Bracket and dirt hood for the sprung right wheel of a 5.5 kg robot cleaner. y is rearward from the axle, z up from the floor, d outboard from a plane 100 mm right of the middle.
- Arm: swings 29° on a fixed 5 mm pin at y -59, z 25; inner face at d 33.5.
- Tyre: radius 36, centre z 36, d 5 to 29.
- Motor on the arm: 24.4 across, at y -50.8, z 47.6 (dropped: -40.9, 40.8), reaching in past d 0. Upper stop: the arm's edge ahead of it, 13.8 from the motor's axis, d 33.5 to 35.5.
- Lower stop: the arm's horn, radius 4.5, at y -34.7, z 60.7.
- Spring: hooks on at y 30, z 68, d 44.6; pulls 20 N.
- Switch: base at d 35.5, holes at y -27.5, z 64.5 and 71.
- Frame floor: z 23.4, open under wheel and pin from y -67 to 41 and d 1.8 to 43, with 2.9 screws at (y, d) = (-73, 26), (46.5, 10), (46.5, 34). Deck above: z 88.6.

Worst load on the pin: 54 N upward at d 17, with 140 N rearward at d 34.5 from the upper stop. 300,000 a year.

One moulding in glass-filled PBT can be hood, bearing block and both stops. The side is 2 mm thick, and a hood runs round it up to z 77, 2.7 mm clear of the tyre. The hood is 2.3 mm thick at the side and thins with its draft to 1.5 mm at the open edge.

The pin sits in a boss 9.4 mm across that reaches out to d 33.2, just short of the arm. At its root the upward load makes 54 × 15 = 810 N mm. The side ends at z 23.4, above the bottom of the bore, and holds only the part of the boss over that edge. Its modulus is 30 mm³, which makes 27 MPa without the rib's help, about a fifth of the plastic's strength. A rib ties the boss to the front wall for the 140 N, since the upper stop pushes the same wall the other way. The bore is reamed to 4.96, for a press fit.

A slot 26.4 mm wide lets the motor swing through the side. A block ahead of the motor stops the arm at the top, and a tab under the roof catches the horn when it has dropped. A post ends in a 3.6 mm peg for the spring, and two small pins hold the switch. Three ears lie on the frame's floor; slides form them.

CAD program (CadQuery, mm):

```python
"""Right wheel housing. Drawn as (y, z), with d along -z; the left one is drawn first, with d along +z, and mirrored."""

from math import atan2, cos, degrees, dist, radians, sin, tan
import cadquery as cq

WALL = 2
DRAFT = 0.6
CLEAR = 3.2


def toward(at, length, angle):
    return at[0] + length * cos(radians(angle)), at[1] + length * sin(radians(angle))


def apart(module, teeth, mate):
    return module * (teeth + mate) / 2


FLOOR_Z = 23.4
FINE = 0.5
COARSE = 0.8
PINION = 12
FIRST = 40
SECOND = 60
OUTPUT = 48
WHEEL_R = 36
AXLE, PIVOT, WHEEL_DROP = (0, WHEEL_R), (-59, 25), 29
SECOND_AT = toward(AXLE, apart(COARSE, PINION, OUTPUT), 180)
FIRST_AT = toward(SECOND_AT, apart(FINE, PINION, SECOND), 140)
WHEEL_MOTOR_AT = toward(FIRST_AT, apart(FINE, PINION, FIRST), 180)
ARM_X = 133.5
HOUSING_X = 100
HOUSING_DEPTH = 42
HOUSING_Y, HOUSING_TOP = (-69, 43), 77
HORN, ANCHOR, PEG_D, SPRING_X = (-55, 68), (30, 68), 3.6, 144.6
DROP_SWITCH_AT = (-27, 67.7)
MODULE_SCREWS = [(126, -73), (110, 46.5), (134, 46.5)]
PRESS_BORE = 4.96


def level(z):
    return cq.Workplane("XY", origin=(0, 0, z))


def block(xs, ys, start, end, radius=0):
    """A rectangular pad from start to end, narrowing by the draft as it goes."""
    sketch = cq.Sketch().rect(abs(xs[1] - xs[0]), abs(ys[1] - ys[0]))
    if radius:
        sketch = sketch.vertices().fillet(radius)
    base = cq.Workplane("XY", origin=(sum(xs) / 2, sum(ys) / 2, start))
    return base.placeSketch(sketch).extrude(end - start, taper=DRAFT)


def swung(at, angle):
    """A point of the arm, turned about the pivot; the wheel drops with a negative angle."""
    return toward(PIVOT, dist(PIVOT, at), degrees(atan2(at[1] - PIVOT[1], at[0] - PIVOT[0])) + angle)


def horn_stop():
    """Where the horn comes to rest when the wheel has dropped."""
    return swung(HORN, -WHEEL_DROP)


def hood(inset, foot):
    front, rear = HOUSING_Y
    return [
        (front + inset, foot),
        (rear - inset, foot),
        (rear - inset, HOUSING_TOP - 3 - inset / 2),
        (rear - 3 - inset / 2, HOUSING_TOP - inset),
        (front + 3 + inset / 2, HOUSING_TOP - inset),
        (front + inset, HOUSING_TOP - 3 - inset / 2),
    ]


def make_left_wheel_housing():
    (front, rear), reach = HOUSING_Y, ARM_X - HOUSING_X
    dropped = swung(WHEEL_MOTOR_AT, -WHEEL_DROP)
    stop_y = horn_stop()[0] + 4.5

    # the walls thin towards the rim, so the inside is widest there
    height = HOUSING_DEPTH - WALL
    inside = (
        level(HOUSING_DEPTH)
        .polyline(hood(WALL + 0.3, 0))
        .close()
        .offset2D(height * tan(radians(DRAFT)), "intersection")
        .extrude(-height, taper=DRAFT)
    )
    walls = level(WALL).polyline(hood(0, FLOOR_Z)).close().extrude(height, taper=DRAFT).cut(inside)
    housing = level(0).polyline(hood(0, FLOOR_Z)).close().extrude(WALL).union(walls)

    # pivot of the arm
    boss = level(WALL).moveTo(*PIVOT).circle(4.7).extrude(reach - 0.3 - WALL, taper=DRAFT)
    rib = block((front + 1, PIVOT[0]), (PIVOT[1] - 0.6, PIVOT[1] + 1.4), WALL, reach - 0.3)
    bore = level(0).moveTo(*PIVOT).circle(PRESS_BORE / 2).extrude(reach)
    housing = housing.union(boss).union(rib).cut(bore)

    # stops of the arm
    housing = housing.union(
        block((front + 1, WHEEL_MOTOR_AT[0] - 13.45), (WHEEL_MOTOR_AT[1] - 2, WHEEL_MOTOR_AT[1] + 2), WALL, reach + WALL)
    ).union(
        block((stop_y - 0.35, stop_y + 2.1), (horn_stop()[1] - 0.3, HOUSING_TOP - 1), WALL, reach + WALL)
    )

    # anchor of the spring
    anchor = block((ANCHOR[0] - 2.4, rear - 1), (ANCHOR[1] - 2.3, ANCHOR[1] + 2.3), WALL, reach + 7, 1)
    peg = (
        level(reach + 7)
        .moveTo(*ANCHOR)
        .circle(PEG_D / 2)
        .extrude(SPRING_X + 3 - HOUSING_X - (reach + 7), taper=DRAFT)
    )
    housing = housing.union(anchor).union(peg)

    # posts of the drop switch
    holes = [(DROP_SWITCH_AT[0] - 0.5, DROP_SWITCH_AT[1] + way * 3.25) for way in (1, -1)]
    for y, z in holes:
        housing = housing.union(block((y - 2.7, y + 1.5), (z - 1.5, z + 1.5), WALL, reach + WALL))
    housing = housing.union(level(reach + WALL).pushPoints(holes).circle(1.9 / 2).extrude(7 - WALL))

    # opening for the wheel motor, from driving to dropped
    middle = [(a + b) / 2 for a, b in zip(WHEEL_MOTOR_AT, dropped)]
    angle = degrees(atan2(dropped[1] - WHEEL_MOTOR_AT[1], dropped[0] - WHEEL_MOTOR_AT[0]))
    opening = level(0).moveTo(*middle).slot2D(dist(WHEEL_MOTOR_AT, dropped) + 26.4, 26.4, angle).extrude(WALL)
    housing = housing.cut(opening)

    for x, y in MODULE_SCREWS:
        wall = front + 1 if y < 0 else rear - 1
        end = y + (3.1 if y > 0 else -3.5)
        ear = (
            cq.Workplane("XZ", origin=(0, FLOOR_Z, 0))
            .moveTo((wall + end) / 2, x - HOUSING_X)
            .rect(abs(end - wall), 8)
            .moveTo(y, x - HOUSING_X)
            .circle(CLEAR / 2)
            .extrude(-WALL)
        )
        housing = housing.union(ear)
    return housing


left = make_left_wheel_housing()

result = left.mirror("XY")
```
